Operators spin a bench press by the grips at the ends of its three spokes, about 40 turns for a full stroke, then pull hard to build force. Design the grip body.

Measured outward from the spoke's end shoulder:

- The shoulder is 16 mm in diameter, and the grip should cover it.
- A brass core, already made, runs from 0 to 28 mm. It is 14 mm in diameter, with a 12 mm waist from 12 to 16 mm. Its open end must stay flush at 0 so that the spoke can screw in. The body has to be permanently fixed to it.
- Other limits: the grip may reach 76 mm outward, where the permitted swept circle ends.

It must be comfortable in the palm from any side, with no sharp edge, and survive a 250 N pull in any direction, including straight off the spoke. Hands will be dusty with plaster. Yearly need: 6,000.

A ball offers the palm the same shape from every side as the spoke swings round. This one is 48 mm in diameter and ends 46.5 mm from the shoulder, well inside the 76 mm allowed.

It is moulded in bakelite directly round the brass core, whose waist and knurl fix it for good without a further part. Bakelite is hard and comes out of the mould smooth, which suits 6,000 a year. Parted round its widest circle, a ball has no undercut.

The compound fills the core's waist. A 250 N pull straight off the spoke then bears on a ring of 41 mm², at 6 MPa. From the side, the same pull spreads over the core: 250 / (14 × 28) = 0.6 MPa on average.

On a smooth, round core, only the bakelite's shrinkage would keep the ball from turning. A 250 N pull along the ball's surface, 24 mm from the core's axis, twists it with 6 N·m. The core's designer is therefore asked for a straight knurl of 1 mm pitch, cut 0.4 mm deep from 18 to 28 mm, before the ball is moulded round it. Finished cores can still be knurled, and stay 14 mm in diameter. The ball's bore is drawn to match: its 44 ribs take the twist on 44 × 0.4 × 10 = 176 mm², 6.8 mm from the axis, at 5 MPa. The knurl stops 2 mm short of the waist, so that the ring which takes the straight pull stays whole.

The ball is cut flat 22.5 mm from its centre. That gives a 16.7 mm face, just enough to cover the 16 mm shoulder. The bakelite is only about 1.4 mm wide round the core there, so this rim is the likeliest place to chip.

CAD program (build123d, mm):

```python
"""Knob. A ball moulded over its insert; the flat that meets the spoke is z = 0."""

from build123d import *

KNOB_D, KNOB_FLAT = 48, 22.5
INSERT_D = 14
INSERT_L = 28
WAIST_D, WAIST_AT, WAIST_W = 12, 12, 4  # anchors the insert
KNURL_AT, KNURL_DEPTH, KNURL_TEETH = 18, 0.4, 44  # straight, 1 mm pitch, to the insert's end; keeps the ball from turning


def turned(points, blends=()):
    """A solid of revolution about z from (radius, z) corners; blends: (corner number, radius)."""
    with BuildPart() as body:
        with BuildSketch(Plane.XZ) as section:
            Polygon(*points, align=None)
            for corner, radius in blends:
                fillet(section.vertices().sort_by_distance((*points[corner], 0))[0], radius)
        revolve()
    return body.part


def insert_outside():
    r, waist = INSERT_D / 2, WAIST_D / 2
    with BuildPart() as outside:
        add(turned([(0, 0), (r, 0), (r, WAIST_AT), (waist, WAIST_AT), (waist, WAIST_AT + WAIST_W), (r, WAIST_AT + WAIST_W), (r, INSERT_L), (0, INSERT_L)]))
        with BuildSketch(Plane.XY.offset(KNURL_AT)):
            with PolarLocations(r, KNURL_TEETH):
                RegularPolygon(KNURL_DEPTH, 4)
        extrude(amount=INSERT_L - KNURL_AT, mode=Mode.SUBTRACT)
    return outside.part


with BuildPart() as knob:
    with Locations((0, 0, KNOB_FLAT)):
        Sphere(KNOB_D / 2)
    split(bisect_by=Plane.XY)
    add(insert_outside(), mode=Mode.SUBTRACT)

result = knob.part
```
